- The turning plate of a pneumatic rotary table, to which users bolt grippers and fixtures. 3,000 a year.
- Datum: tool face, depths downward, on the rotation axis.
- Tooling: eight M5 threads on a 32 circle; 20 mm spigot, 3.5 high; 3 mm pin on that circle, halfway between two threads; 6 mm key across the centre, in line with two threads.
- Bearing inner ring: 17 bore, top at 11; shoulder at most 20 across.
- Pinion inside that ring: top at 14.3, with six M3 threads on a 12 circle, 5.3 deep, and a 2 mm timing pin at radius 6.5, 2.5 proud, halfway between two of those threads and 30 degrees anticlockwise from the key's line, seen from above.
- Fixed ring below: top at 8.5, 26 bore, 46 outside.
- A 4 mm tube passes through the centre.
- Loads: 80 N radial, 2.5 N m tilt, 75 N pull, 2 N m torque.
- The angle is read by eye from the side.

The plate and its hub are round, so the part is turned in 6061-T6, then milled, drilled, engraved and anodised.

The plate is 45 across and 8 thick, 0.5 mm above the fixed ring. The hub's shoulder bears on the inner ring only, and a 16.98 mm spigot enters its bore. The hub ends 0.5 short of the pinion, so the six M3 screws clamp the ring and nothing else. That clamp carries the torque: 2 N m at 9.25 mm radius with a friction of 0.12 needs 1.8 kN, against about 1.1 kN from each screw. The timing pin sits free in a 2.2 mm hole.

The screw heads lie in an 18 mm well, 7.5 deep, below the 4 mm centring recess, so the user's spigot clears them. The key groove is 2 deep, and two M5 threads start at its floor. Lines every 5 degrees mark the rim.

The part in CadQuery (millimetres):

```python
"""Table. z = 0 is the plate's underside; the key groove runs along x."""

import math
import cadquery as cq

EDGE, LEAD = 0.3, 0.5  # chamfers
DRILL_POINT = 140
UPPER_BORE = 17
UPPER_W = 7
UPPER_Z = 29
SHOULDER_D = 20
CENTRE_D = 5
PIN_IN = 3.5
TABLE_D, TABLE_T, TABLE_TOP = 45, 8, 47
TABLE_Z = TABLE_TOP - TABLE_T
TOOL_PCD, TOOL_HOLES, TOOL_M = 32, 8, 5
RECESS_D, RECESS_H, WELL_D, WELL_H = 20, 4, 18, 7.5  # H9 centring recess; the well for the screw heads
KEY_W, KEY_H = 6, 2
SLOT_W, SLOT_L, SLOT_H, SLOT_ANGLE = 3, 5, 3.5, -67.5  # H9, for an ISO 2338 pin of 3
TICK_STEP, TICK_L, LONG_TICK_STEP, LONG_TICK_L = 5, 1.8, 45, 2.8
TICK_D, TICK_DEPTH = 1, 0.12
HUB_D, HUB_STEP, HUB_FIT_D, HUB_FIT_L = 25, 0.5, UPPER_BORE - 0.02, 2.8
HUB_SHOULDER = UPPER_Z + UPPER_W - TABLE_Z
HUB_END, WELL_FLOOR, RECESS_FLOOR = HUB_SHOULDER - HUB_FIT_L, TABLE_T - WELL_H, TABLE_T - RECESS_H
CLAMP_PCD = 12
CLAMP_SCREWS = 6
CLAMP_HOLE_D = 3.2
DRIVE_PIN_FREE_D = 2.2
DRIVE_PIN_R = 6.5
DRIVE_PIN_ANGLE = 30


def polar(radius, angle):
    return radius * math.cos(math.radians(angle)), radius * math.sin(math.radians(angle))


def turned(outline):
    """A solid of revolution about Z, from (diameter, z) corners."""
    points = [(d / 2, z) for d, z in outline]
    return cq.Workplane("XZ").polyline(points).close().revolve(360, (0, 0, 0), (0, 1, 0))


def point_length(d):
    return d / 2 / math.tan(math.radians(DRILL_POINT / 2))


def drilling(d, depth, pointed=True):
    """The room of a hole from z = 0 downward, with a chamfered mouth and the drill's point."""
    end = -depth - (point_length(d) if pointed else 0)
    return turned([(0, 0), (d + 2 * EDGE, 0), (d, -EDGE), (d, -depth), (0, end)])


def pin_slot():
    """The room of a locating slot along x, from z = 0 downward, with a chamfered mouth."""
    down = cq.Plane(origin=(0, 0, 0), xDir=(1, 0, 0), normal=(0, 0, -1))
    mouth = cq.Workplane(down).slot2D(SLOT_L + 2 * EDGE, SLOT_W + 2 * EDGE).extrude(EDGE, taper=45)
    return cq.Workplane(down).slot2D(SLOT_L, SLOT_W).extrude(SLOT_H).union(mouth)


DRIVE_PIN = polar(DRIVE_PIN_R, DRIVE_PIN_ANGLE)
TOOL_PLACES = [polar(TOOL_PCD / 2, 360 / TOOL_HOLES * k) for k in range(TOOL_HOLES)]


def tool_hole_top(y):
    """Two of the tooling holes start in the key groove."""
    return TABLE_T - KEY_H * (abs(y) < KEY_W / 2)


table = turned([
    (CENTRE_D, HUB_END), (HUB_FIT_D - 2 * EDGE, HUB_END), (HUB_FIT_D, HUB_END + EDGE), (HUB_FIT_D, HUB_SHOULDER),
    (SHOULDER_D, HUB_SHOULDER), (SHOULDER_D, HUB_SHOULDER + HUB_STEP),
    (HUB_D - 2 * EDGE, HUB_SHOULDER + HUB_STEP), (HUB_D, HUB_SHOULDER + HUB_STEP + EDGE), (HUB_D, 0),
    (TABLE_D - 2 * EDGE, 0), (TABLE_D, EDGE), (TABLE_D, TABLE_T - LEAD), (TABLE_D - 2 * LEAD, TABLE_T),
    (RECESS_D + 2 * LEAD, TABLE_T), (RECESS_D, TABLE_T - LEAD), (RECESS_D, RECESS_FLOOR),
    (WELL_D + 2 * LEAD, RECESS_FLOOR), (WELL_D, RECESS_FLOOR - LEAD), (WELL_D, WELL_FLOOR), (CENTRE_D, WELL_FLOOR),
])

# Key groove, tooling holes and locating slot
table = table.cut(
    cq.Workplane("XY", origin=(0, 0, TABLE_T - KEY_H)).box(TABLE_D, KEY_W, KEY_H, centered=(True, True, False))
)
tool_hole = drilling(TOOL_M, TABLE_T, pointed=False)
for x, y in TOOL_PLACES:
    table = table.cut(tool_hole.translate((x, y, tool_hole_top(y))))
table = table.cut(
    pin_slot().translate((TOOL_PCD / 2, 0, TABLE_T)).rotate((0, 0, 0), (0, 0, 1), SLOT_ANGLE)
)

# Centre screws and drive pin
table = table.cut(
    cq.Workplane("XY", origin=(0, 0, HUB_END))
    .polarArray(CLAMP_PCD / 2, 0, 360, CLAMP_SCREWS)
    .circle(CLAMP_HOLE_D / 2)
    .extrude(WELL_FLOOR - HUB_END)
)
table = table.cut(
    drilling(DRIVE_PIN_FREE_D, PIN_IN)
    .rotate((0, 0, 0), (1, 0, 0), 180)
    .translate((*DRIVE_PIN, HUB_END))
)

# Degree scale
for every, length in ((TICK_STEP, TICK_L), (LONG_TICK_STEP, LONG_TICK_L)):
    table = table.cut(
        cq.Workplane("XY")
        .polarArray(TABLE_D / 2 + TICK_D / 2 - TICK_DEPTH, 0, 360, 360 // every)
        .circle(TICK_D / 2)
        .extrude(length)
    )

result = table
```
